We need a rotor for eight 2 mL tubes, spinning at 5,000 rpm with at least 1,000 × g at the tips. Heights are from the top of the drive hub's collar.

- **Tubes:** body 10.8 mm, 10.6 mm past the first 1 mm, rim 13 mm, 39 mm long, 2.8 g filled. They load by hand. At speed each pulls outward with 25 N.
- **Bush:** the rubber sleeve that grips the hub tapers from 8.3 mm at height 0 to 8.02 mm at 13, and it alone may touch the collar.
- **Foot:** a separate ring fits round the rotor's boss. Its bore widens from 13.86 mm at 0.5 to 14.1 mm at 11, where its end, 19 mm across, needs a flat seat.
- **Room:** the deck is 17 mm below the datum. The lid's inside is a dome of 69.5 mm radius, centred 31.5 mm below it.

Spills, 70% ethanol, 4 to 45 °C. 30,000 a year.

Steep tubes hit the deck and flat ones need a wide rotor, so I let them move. The 11.0 mm holes lean 38°, and their play and short 2 mm land let a tube hang at 30° and swing to about 45° at speed. Hanging tips clear the deck by 3.6 mm. Swung out they reach 47 mm: 1.118 × 10⁻⁵ × 4.7 × 5,000² = 1,310 × g.

A ring under the skirt, with a shallow cradle for each tube, stops the swing. Even if it took all the pull, its hoop tension would be 8 × 25 / 2π = 32 N, or 8 MPa on its free 3.9 mm². Eight 1.2 mm ribs between the holes tie it to the bowl.

The boss starts 0.3 mm above the collar, so only the bush sits there. A shoulder stops the bush at 13 mm.

Injection moulded PA6 with 30% glass is stiff at thin walls. The gate is on the axis for even shrinkage. The lead-ins flare at 45°, more than the holes lean, so they draw without slides.

CAD program (build123d, mm):

```python
"""Tube rotor."""

from functools import cache
from math import radians, sin, tan
from build123d import *

RIB = 1.2
DRAFT = 0.6
ROTOR_GATE = 2.5
GATE_MARK = 0.5
DRILL_POINT = 118
PLACES, PLACE_R, PLACE_ANGLE, PLACE_D = 8, 19.6, 38, 11  # tube 1.5 and 2 hole
LEAD_IN, SWING_ANGLE = 0.5, 45
ROTOR_WALL, ROTOR_R, ROTOR_LIP, ROTOR_TOP, BOWL_R, BOWL_Z = 2, 42.6, 9.6, 23.8, 25.6, 13
BOWL_WALL, LAND_DEPTH = ROTOR_WALL + LEAD_IN, LEAD_IN + ROTOR_WALL / 2  # a full wall guides the tube under its lead-in
STOCK_R, STOCK_TOP, BUSH_D, BUSH_L = 7, 16.5, 8.4, 13
BUSH_PROUD = 0.3
TUBE_D = 10.8
PLACE = Pos(PLACE_R, 0, ROTOR_TOP - (BOWL_R - PLACE_R) * tan(radians(PLACE_ANGLE))) * Rot(0, -PLACE_ANGLE, 0)


def outline(*corners):
    """A polygon; a third number rounds that corner."""
    with BuildSketch() as s:
        Polygon(*[c[:2] for c in corners], align=None)
        for x, y, radius in (c for c in corners if len(c) == 3):
            fillet(s.vertices().sort_by_distance((x, y, 0))[0], radius)
    return s.sketch


def spun(*corners):
    """An outline of (radius, height), revolved about Z."""
    with BuildPart() as p:
        with BuildSketch(Plane.XZ):
            add(outline(*corners))
        revolve(axis=Axis.Z)
    return p.part


def gate_mark(gate):
    """The dimple that is left of a direct gate, under the origin."""
    r = (gate + GATE_MARK) / 2
    return spun((0, 1), (r, 1), (r, 0), (0, -r / tan(radians(DRILL_POINT / 2))))


def stock():
    """The rotor's central boss."""
    return spun((0, BUSH_PROUD), (STOCK_R - 0.12, BUSH_PROUD), (STOCK_R, BOWL_Z - ROTOR_WALL), (STOCK_R - 0.2, STOCK_TOP, 1), (0, STOCK_TOP)) - Pos(0, 0, STOCK_TOP) * gate_mark(ROTOR_GATE)


def bush_seat():
    """The bush goes in up to the shoulder; the pocket above it takes the air that the pin pushes in."""
    return spun((0, 0), (BUSH_D / 2, 0), (BUSH_D / 2 - 0.14, BUSH_L), (BUSH_D / 2 - 1.1, BUSH_L), (BUSH_D / 2 - 1.2, STOCK_TOP - ROTOR_WALL), (0, STOCK_TOP - ROTOR_WALL))


def tube_hole(d, flare=45):
    """Through a rotor's wall, whose top is the origin."""
    return spun((0, 1), (d / 2 + (LEAD_IN + 1) * tan(radians(flare)), 1), (d / 2, -LEAD_IN), (d / 2, -ROTOR_WALL - 1), (0, -ROTOR_WALL - 1))


@cache
def make_tube_rotor():
    slope, wall = tan(radians(PLACE_ANGLE)), ROTOR_WALL
    floor_r, inset, ring_z = BOWL_R - (ROTOR_TOP - BOWL_Z) / slope, BOWL_WALL / sin(radians(PLACE_ANGLE)) - wall / slope, 13.2
    with BuildPart() as ribs:
        with BuildSketch(Plane.XY.offset(ring_z + 1)), PolarLocations(24.5, PLACES, 180 / PLACES):
            Rectangle(16.5, RIB)
        extrude(amount=10, taper=-DRAFT)
        add(spun((floor_r + 1.5, BOWL_Z), (35, BOWL_Z), (35, 16), (29.5, 20), (28, ROTOR_TOP - 1), (BOWL_R + 0.5, ROTOR_TOP - 1)), mode=Mode.INTERSECT)
    with BuildPart() as p:
        add(stock())
        add(spun((5, BOWL_Z), (floor_r, BOWL_Z, 2), (BOWL_R, ROTOR_TOP, 1.5), (30.1, ROTOR_TOP, 2.2), (30.4, 21), (ROTOR_R, 11.4, 1), (ROTOR_R, ROTOR_LIP, 0.6), (41.3, ROTOR_LIP),
                 (33.8, 15.6), (33.7, ring_z), (32, ring_z), (31.9, 17.2),  # the ring bears the tubes at speed
                 (28.4, 20), (28.2, ROTOR_TOP - wall), (BOWL_R + inset, ROTOR_TOP - wall), (floor_r + inset, BOWL_Z - wall), (5, BOWL_Z - wall)))
        add(ribs.part)
        add(bush_seat(), mode=Mode.SUBTRACT)
        with Locations(*[Rot(0, 0, 360 / PLACES * k) * PLACE for k in range(PLACES)]):
            add(tube_hole(PLACE_D), mode=Mode.SUBTRACT)
            with Locations(Pos(0, 0, -LAND_DEPTH) * Rot(0, PLACE_ANGLE - SWING_ANGLE, 0) * Pos(0, 0, -11.5)):  # a cradle in the ring for each tube
                Cylinder(TUBE_D / 2, 8, mode=Mode.SUBTRACT)
    return p.part


result = make_tube_rotor()
```
